This crossbeam carries a hand-pushed, wet solar-panel brush. Datum: its centre; x along, y rearward, z up, in mm.
- End plates: outer faces x ±300, 12 thick, hanging down; tongues 35.6 x 15.6 x 43 enter the beam, each with M5 screws from the front, 12 and 35 from its end.
- The left plate rises to a motor at x -288 to -200, axis z 19.8, diameter 36, from x -255 on 42.
- A cooling saddle inside, of 6061-T6, x -256 to -126, 35.6 wide and at least 6.3 thick, also bridges the motor's slot. It takes M4 screws: countersunk from below at x -248 and -134, y ±12; plain at x -230, y 12 below, x -206 in front, x -216, z -4 behind. Filler enters below at x -227.5.
- Pole bracket on top: M5 bolts at x -45 and 33 in 8 mm sleeves; 150 N push, which an obstacle on the glass, at z -152, can stop.
- M4 threads: below at y 12, x -115, 0, 115, 230; behind at x -92, z -3.
- 200 a year; must drain.

The tongues ask for a room of 36 x 16, which a stock 40 x 20 x 2 tube in 6063-T6 gives. It is sawn, routed, drilled in a jig and powder coated, so 200 a year need no die. Held at its ends, it sees 150 × 600/4 = 22,500 N mm from the push, or 10 MPa on 2,223 mm³. An obstacle on the glass also makes the push twist the beam, by 150 × 152/2 = 11,400 N mm on each side of the bracket. The closed tube takes this at 11,400/(2 × 38 × 18 × 2) = 4 MPa. Where the motor's slot opens it, floor and side walls alone would see 3 × 11,400/(71 × 2²) = 120 MPa, and 6063-T6 may yield in shear at 0.577 × 170 = 98 MPa. So the saddle must be screwed in before the beam is loaded: even at 6.3 mm thick throughout, it would carry the whole twist at 11,400/(0.3 × 35.6 × 6.3²) = 27 MPa.

The motor sinks into a slot in the top wall. At that height the gearbox is 30.2 mm wide and the motor 37.1, so the slot is 31 wide, then 38. Over the tongue this leaves a lip on each side. The end plates pass through notches whose corners have 5 mm reliefs, because a router cannot cut them square.

A 2 mm wall holds under three turns of an M4 thread, so the five threads are rivet nuts in 6 mm holes. The bracket's sleeves enter the top wall through 8.2 mm holes and stand on the floor, which has only 5.5 mm holes. Two 4 mm holes in the floor drain the tube.

The part in FreeCAD (millimetres):

```python
"""Beam."""

import math

import FreeCAD as App
import Part
from FreeCAD import Vector

BEAM_L, BEAM_W, BEAM_H, BEAM_WALL = 600, 40, 20, 2
BEAM_Z = 152  # its middle, above the glass
BEAM_R, BEAM_BREAK = 0.5, 0.4  # the tube's corners, and the chamfer round its right end
END_SCREWS = (12, 35)  # from each end
NOTCH_RELIEF = 5  # cutter that clears the corners of the notches
TOP_NOTCH, NECK_W, CRADLE_W, CRADLE_END, CRADLE_DEPTH = 12.5, 31, 38, 103, 2.5  # gearbox and motor lie in this slot of the top wall
DRAINS, DRAIN_D = (-100, 165), 4
RIVET_HOLE = 6
BEAM_END = BEAM_L / 2
BEAM_ROOM_W, BEAM_ROOM_H = BEAM_W - 2 * BEAM_WALL, BEAM_H - 2 * BEAM_WALL
PLATE_T = 12
TONGUE_L = 43
GEARBOX_L = 33
CAN_L = 42
CAP_L = 13
SADDLE_START = TONGUE_L + 1
SADDLE_L = 130
FILL_D = 4
FILL_X = PLATE_T + GEARBOX_L + (CAN_L + CAP_L) / 2  # the gap filler is injected here, through the beam's floor
SADDLE_HOLES = [(SADDLE_START + x, y) for x in (8, SADDLE_L - 8) for y in (-12, 12)]
SKIRT_SCREW_X = 94
REAR_SCREW_X, REAR_SCREW_Z = 84, 148
GUARD_SCREW_Y = 12
GUARD_SCREWS = (-230, -115, 0, 115, 230)
POLE_X = -6  # bracket and nozzles stand toward the motor's side
FOOT_BOLTS = 78
SLEEVE_D = 8
CLIP_X = -92
CLIP_Z = 149
CLEARANCE = {3: 3.4, 4: 4.5, 5: 5.5, 6: 6.6}
SNUG_M5 = 5.1
SINK = {4: 9.1, 5: 11.3}  # countersinks for ISO 10642 heads
Y = Vector(0, 1, 0)
Z = Vector(0, 0, 1)


def rod(d, start, way, length):
    return Part.makeCylinder(d / 2, length, start, way)


def countersink(d, mouth, way):
    return Part.makeCone(d / 2, 0, d / 2, mouth, way)


def symmetric_face(half):
    """The face between a chain of lines and arcs and its mirror image across the x axis."""
    way_back = [points[::-1] for points in reversed(half)]
    edges = []
    for side, chain in ((1, half), (-1, way_back)):
        for points in chain:
            points = [Vector(x, side * y, 0) for x, y in points]
            curve = Part.Arc(*points) if len(points) == 3 else Part.LineSegment(*points)
            edges.append(curve.toShape())
    return Part.Face(Part.Wire(edges))


def beam_notch(end):
    """The cut in the bottom wall at one end of the beam, with a relief in each corner."""
    outside, inside = end * (BEAM_END + PLATE_T), end * (BEAM_END - PLATE_T)
    w, r = BEAM_ROOM_W / 2, NOTCH_RELIEF / 2
    return symmetric_face([
        [(outside, 0), (outside, w)],
        [(outside, w), (inside, w)],
        [(inside, w), (inside - end * r, w - r), (inside, w - 2 * r)],
        [(inside, w - 2 * r), (inside, 0)],
    ])


def beam_top_cut():
    """Over the tongue the wall keeps a lip on each side; beyond it the motor takes the whole width."""
    outside, inside = -BEAM_END - TOP_NOTCH, -BEAM_END + TOP_NOTCH
    start, end = TONGUE_L - BEAM_END, CRADLE_END - BEAM_END
    room, neck, cradle = BEAM_ROOM_W / 2, NECK_W / 2, CRADLE_W / 2
    r = NOTCH_RELIEF / 2
    m = r * math.sqrt(0.5)  # to the middle of each arc
    return symmetric_face([
        [(outside, 0), (outside, room)],
        [(outside, room), (inside, room)],
        [(inside, room), (inside + m, room - r + m), (inside + r, room - r)],
        [(inside + r, neck), (start, neck)],
        [(start, neck), (start, cradle - r)],
        [(start, cradle - r), (start + r - m, cradle - r + m), (start + r, cradle)],
        [(start + r, cradle), (end - r, cradle)],
        [(end - r, cradle), (end - r + m, cradle - r + m), (end, cradle - r)],
        [(end, cradle - r), (end, 0)],
    ])


def rivet_holes():
    """Mouth and way in of the holes for rivet nuts: the cable clip's, and the guard's."""
    return [(Vector(CLIP_X, BEAM_W / 2, CLIP_Z - BEAM_Z), -Y), *[(Vector(x, GUARD_SCREW_Y, -BEAM_H / 2), Z) for x in GUARD_SCREWS[1:]]]


def sunk_holes():
    """The mouths of the countersunk holes under the motor saddle."""
    return [Vector(x - BEAM_END, y, -BEAM_H / 2) for x, y in SADDLE_HOLES]


def beam_holes():
    """Each plain hole in one wall: its mouth, its way in, and its size."""
    bolts = [POLE_X + side * FOOT_BOLTS / 2 for side in (-1, 1)]
    return [
        *[(Vector(side * (BEAM_END - s), -BEAM_W / 2, 0), Y, SNUG_M5 + 0.1) for side in (-1, 1) for s in END_SCREWS],
        *[(Vector(x, 0, BEAM_H / 2), -Z, SLEEVE_D + 0.2) for x in bolts],
        *[(Vector(x, 0, -BEAM_H / 2), Z, CLEARANCE[5]) for x in bolts],
        *[(Vector(x, 0, -BEAM_H / 2), Z, DRAIN_D) for x in DRAINS],
        (Vector(FILL_X - BEAM_END, 0, -BEAM_H / 2), Z, FILL_D + 2),
        *[(mouth, way, RIVET_HOLE) for mouth, way in rivet_holes()],
        (Vector(SKIRT_SCREW_X - BEAM_END, -BEAM_W / 2, 0), Y, CLEARANCE[4]),
        (Vector(REAR_SCREW_X - BEAM_END, BEAM_W / 2, REAR_SCREW_Z - BEAM_Z), -Y, CLEARANCE[4]),
        (Vector(GUARD_SCREWS[0], GUARD_SCREW_Y, -BEAM_H / 2), Z, CLEARANCE[4]),
    ]


beam = Part.makeBox(BEAM_L, BEAM_W, BEAM_H, Vector(-BEAM_END, -BEAM_W / 2, -BEAM_H / 2))
beam = beam.makeFillet(BEAM_R, [e for e in beam.Edges if abs(e.Length - BEAM_L) < 0.001])
beam = beam.makeChamfer(BEAM_BREAK, [e for e in beam.Edges if e.CenterOfMass.x > BEAM_END - 0.001])
beam = beam.cut(Part.makeBox(BEAM_L + 2, BEAM_ROOM_W, BEAM_ROOM_H, Vector(-BEAM_END - 1, -BEAM_ROOM_W / 2, -BEAM_ROOM_H / 2)))
for end in (-1, 1):
    beam = beam.cut(beam_notch(end).extrude(Vector(0, 0, -BEAM_H)))
top_cut = beam_top_cut().translated(Vector(0, 0, BEAM_H / 2 - CRADLE_DEPTH))
beam = beam.cut(top_cut.extrude(Vector(0, 0, CRADLE_DEPTH))).removeSplitter()
for mouth, way, d in beam_holes():
    beam = beam.cut(rod(d, mouth, way, BEAM_WALL))
for mouth in sunk_holes():
    beam = beam.cut(countersink(SINK[4], mouth, Z))

result = beam.removeSplitter()
Part.show(result)
```
